A spring turns a robot thumb back through a 0.8 mm cord. Design the pulley that the cord pulls on.

The pulley turns with a stub along y, 5.8 mm in diameter with flats 4.2 mm apart, square to z. The stub ends at y = 14.4. A screw with a 6.8 mm head clamps the pulley from that end. On the other side is a bearing with its face at y = 11: only its inner race, up to 7.2 mm diameter, may be touched.

The cord comes from a fixed point at x = −19, y = 12, z = 0, and passes the +z side of the stub. The thumb swings 45° each way. The spring gives 5.5 N at one end and 11.6 N at the other, provided it is drawn no more than 15 mm. The thumb's weight takes up to 21 N mm, and we want at least twice that everywhere. Twenty a year.

Twice the thumb's weight is 42 N mm, and the weakest spring force is 5.5 N, so the cord needs an arm of at least 7.6 mm. I take 9 mm. That gives 49 to 104 N mm and draws the spring 9 × 1.57 = 14.1 mm.

The pulley is 3.2 mm thick. A 0.4 mm boss stands on the bearing's inner race and keeps the rim off the rest. The pulley ends at y = 14.6, 0.2 mm beyond the stub, so the screw clamps the pulley and not the stub. The bore has two flats with 0.2 mm of play.

Over the whole swing the cord uses only the arc from about −74° to 45°, measured from z. The far side is therefore cut straight, 5 mm from the axis.

The cord ends through a 1.2 mm hole from the groove to the outer face, where its knot lies. It pulls sideways on a thin rim, which could split between filament layers, so the piece is powder-printed in PA12.

The part in CadQuery (millimetres):

```python
"""Thumb pulley."""

import math
import cadquery as cq

FAR = 200  # beyond any piece
SLIP = 0.2
CORD = 0.8
BEARING_BORE, BEARING_RACE = 6, 7.2  # MR106ZZ; race: outside of the inner ring
ANCHOR_HOLE = 1.2  # the cord passes out through the rim's outer side, and ends in a stop knot
SPLAY_Y = 11
RETURN_ARM, RETURN_KNOT = 9, 45  # the return cord lies on a D-shaped pulley: its radius at the cord's centre, and the angle of its knot from z
THUMB_PULLEY_Y, THUMB_PULLEY_FLAT, STUB_FLATS = (11.4, 14.6), -5, 4.2  # its faces and its straight side

RETURN_Y = sum(THUMB_PULLEY_Y) / 2


def stub_flats(grow=0):
    return (
        cq.Workplane("XZ")
        .circle((BEARING_BORE - SLIP + grow) / 2)
        .extrude(-FAR)
        .intersect(cq.Workplane("XY").box(FAR, 3 * FAR, STUB_FLATS + grow))
    )


def pulley_anchor():
    """The return cord's hole, from the groove out through the far face, where its knot lies."""
    radius, angle = RETURN_ARM - CORD, math.radians(RETURN_KNOT)
    start = RETURN_Y - CORD / 2
    return (
        cq.Workplane("XZ", origin=(0, start, 0))
        .center(radius * math.sin(angle), radius * math.cos(angle))
        .circle(ANCHOR_HOLE / 2)
        .extrude(start - THUMB_PULLEY_Y[1])
    )


def make_thumb_pulley():
    """Keyed on the stub's flats; its boss clamps the bearing's inner ring."""
    (near, far), root, rim, boss = THUMB_PULLEY_Y, RETURN_ARM - CORD / 2, RETURN_ARM + CORD, BEARING_RACE / 2
    pulley = (
        cq.Workplane("XY")
        .polyline([
            (0, SPLAY_Y),
            (boss, SPLAY_Y),
            (boss, near),
            (rim, near),
            (rim, RETURN_Y - 0.7),
            (root, RETURN_Y - CORD / 2),
            (root, RETURN_Y + CORD / 2),
            (rim, RETURN_Y + 0.7),
            (rim, far),
            (0, far),
        ])
        .close()
        .revolve(360, (0, 0, 0), (0, 1, 0))
    )
    below_flat = (
        cq.Workplane("XY", origin=(0, 0, THUMB_PULLEY_FLAT))
        .rect(2 * FAR, 2 * FAR)
        .extrude(-FAR)
    )
    return pulley.cut(below_flat).cut(stub_flats(SLIP)).cut(pulley_anchor())


result = make_thumb_pulley()
```
